In a 200 V servo motor, the coil on each stator tooth must be kept off the iron, and off the coil on the next tooth, which may belong to another phase. This part does it for one side of a tooth. Take the motor's axis as origin and the tooth along x: the tooth's flank lies 2.3 mm off the centre line, from the shoe at x = 15.2 to the yoke at x = 23.5, and the middle of the slot runs at 15 degrees. The iron is 28 mm long. At each end a plastic piece continues the flank straight for 1.5 mm before it rounds over. The coil is wound on the tooth with the slot side open, and resin is cast round everything afterwards. Copper room is scarce. 1.44 million pieces a year.

Every tenth of a millimetre here is lost to copper, so the liner is polyester film, 0.125 mm thick. It is cut to length from ready-creased channel, which suits 1.44 million simple pieces.

The channel's back lies on the tooth, and its legs line the shoe and the yoke. While the coil is wound the legs stand open. Then they are folded over the coil along the middle of the slot, where their ends overlap by 2 mm, so no straight gap is left to the next coil. With the neighbour's liner there are at least two films, 0.25 mm, between two coils over the liner's whole length. Past its ends the turns bend away from the next coil, and only the cast resin parts them, by about 0.7 mm at the narrowest.

It is 31 mm long: 28 mm of iron and 1.5 mm at each end. That uses all of the straight flank on the end pieces, keeps the wire off the iron's sharp edge, and stops before the rounding would crumple the film. The creases have a 0.15 mm inside radius, so the film sits close in the slot's corners.

The model, in build123d:

```python
"""Slot liner. It overlaps both end insulators."""

import math
from build123d import *

TEETH, SHEETS, SHEET_T = 12, 80, 0.35
STACK = SHEETS * SHEET_T
TOOTH_WIDE = 4.6
SLOT_IN = 15.2
SLOT_OUT = 23.5
LINER_T, LINER_CREASE, LINER_OVER, FLAP_ENDS, FLAP_PLAY = 0.125, 0.15, 1.5, (21.3, 19.3), 0.01


def tan(degrees):
    return math.tan(math.radians(degrees))


def flap_line(x, depth):
    """A point so deep under the slot's middle."""
    return x, x * tan(180 / TEETH) - depth / math.cos(math.pi / TEETH)


def liner_section():
    """A channel along the tooth. Its legs line shoe and yoke, and their ends are folded over the coil, where they overlap as phase insulation."""
    half = LINER_T / 2
    shoe, yoke, tooth, under = SLOT_IN + half, SLOT_OUT - half, TOOTH_WIDE / 2 + half, half + LINER_T + FLAP_PLAY
    with BuildSketch() as section:
        with BuildLine():
            FilletPolyline(flap_line(FLAP_ENDS[0], half), flap_line(shoe, half), (shoe, tooth), (yoke, tooth), flap_line(yoke, under), flap_line(FLAP_ENDS[1], under),
                           radius=LINER_CREASE + half)
        trace(line_width=LINER_T)
    return section.sketch


with BuildPart() as liner:
    extrude(liner_section(), amount=STACK / 2 + LINER_OVER, both=True)

result = liner.part
```
